An electric motor drives a removable drilling head through this coupling piece. The head is pulled off forward without tools on the coupling.

Distances are from the shoulder of the motor's shaft.

- Motor shaft: 24 mm thick, 50 mm long. An 8 mm wide key stands 3 mm proud from 5 to 45 mm.
- Head's input shaft: 26 mm thick, its end face at 61 mm. A slot across that face is 8.3 mm wide and 13 mm deep, with 0.8 mm radii at its floor.
- Housing: a fixed bore of 38 mm surrounds the piece.
- Duty: 3,450 rpm; 4.1 N·m running, 9 N·m at peak; no thrust.
- It must stay on the motor's shaft when the head comes off.
- Slight misalignment between the two shafts has to be tolerated.
- 300 a year.

A tang in the head's slot carries torque, yet lets the head slide off. Being 8 mm wide in an 8.3 mm slot, it also forgives a slight offset between the shafts. It enters 12 mm deep and stops 1 mm short of the floor, clear of the radii there. At peak, 9,000 N·mm / (0.27 × 24 × 8²) gives 22 MPa of shear, which C45 carries without hardening.

The body is turned from bar, 36 mm thick, and clears the housing by 1 mm all round. It is bored 24 mm wide and 47 mm deep, and seats on the shaft's end. The solid 9 mm beyond the bore carries the tang.

The keyway is blind, so it ends in an 8.5 mm cross hole where the slotting tool runs out. At peak the key sees 9 N·m / 12 mm = 750 N. Two M6 set screws, a quarter turn from the key, hold the piece on the shaft. The 6 mm wall takes screws 6 mm long, flush.

The part in FreeCAD (millimetres):

```python
"""Drive spindle. z = 0 is its rear face, 3 mm in front of the motor shaft's shoulder; z points at the head, x at the key."""

import FreeCAD as App
import Part
from FreeCAD import Vector

REAR = Vector(1, 0, 0)
RIGHT = Vector(0, -1, 0)
UP = Vector(0, 0, 1)
ORIGIN = Vector(0, 0, 0)
EDGE_BREAK = 0.5
SHAFT_D = 24
KEYWAY_W = 8
HUB_KEYWAY_DEPTH = 3.3
ARBOR_D = 36
ARBOR_L = 56
ARBOR_BORE_L = 47
ARBOR_SCREWS = (14, 32)
TANG_D = 24
TANG_W = 8
TANG_L = 14
RUN_OUT_D, RUN_OUT_Z = KEYWAY_W + 0.5, ARBOR_BORE_L - 4.5  # the hole in which the blind keyway ends


def turn(profile):
    """Revolves corners (radius, z) about z."""
    points = [Vector(r, 0, z) for r, z in profile]
    return Part.Face(Part.makePolygon(points + points[:1])).revolve(ORIGIN, UP, 360)


spindle = turn([
    (ARBOR_D / 2 - EDGE_BREAK, 0),
    (ARBOR_D / 2, EDGE_BREAK),
    (ARBOR_D / 2, ARBOR_L),
    (TANG_D / 2, ARBOR_L),
    (TANG_D / 2, ARBOR_L + TANG_L - EDGE_BREAK),
    (TANG_D / 2 - EDGE_BREAK, ARBOR_L + TANG_L),
    (0, ARBOR_L + TANG_L),
    (0, ARBOR_BORE_L),
    (SHAFT_D / 2, ARBOR_BORE_L),  # IEC 90 shaft
    (SHAFT_D / 2, EDGE_BREAK),
    (SHAFT_D / 2 + EDGE_BREAK, 0),
])

# flats of the tang
for y in (TANG_W / 2, -TANG_W / 2 - ARBOR_D):
    spindle = spindle.cut(Part.makeBox(ARBOR_D, ARBOR_D, TANG_L, Vector(-ARBOR_D / 2, y, ARBOR_L)))

spindle = spindle.cut(Part.makeCylinder(RUN_OUT_D / 2, ARBOR_D, Vector(0, 0, RUN_OUT_Z), REAR))
spindle = spindle.cut(Part.makeBox(SHAFT_D / 2 + HUB_KEYWAY_DEPTH, KEYWAY_W, RUN_OUT_Z,
                                   Vector(0, -KEYWAY_W / 2, 0)))  # keyed hub 24
for z in ARBOR_SCREWS:
    spindle = spindle.cut(Part.makeCylinder(6 / 2, ARBOR_D, Vector(0, 0, z), RIGHT))

result = spindle.removeSplitter()
Part.show(result)
```
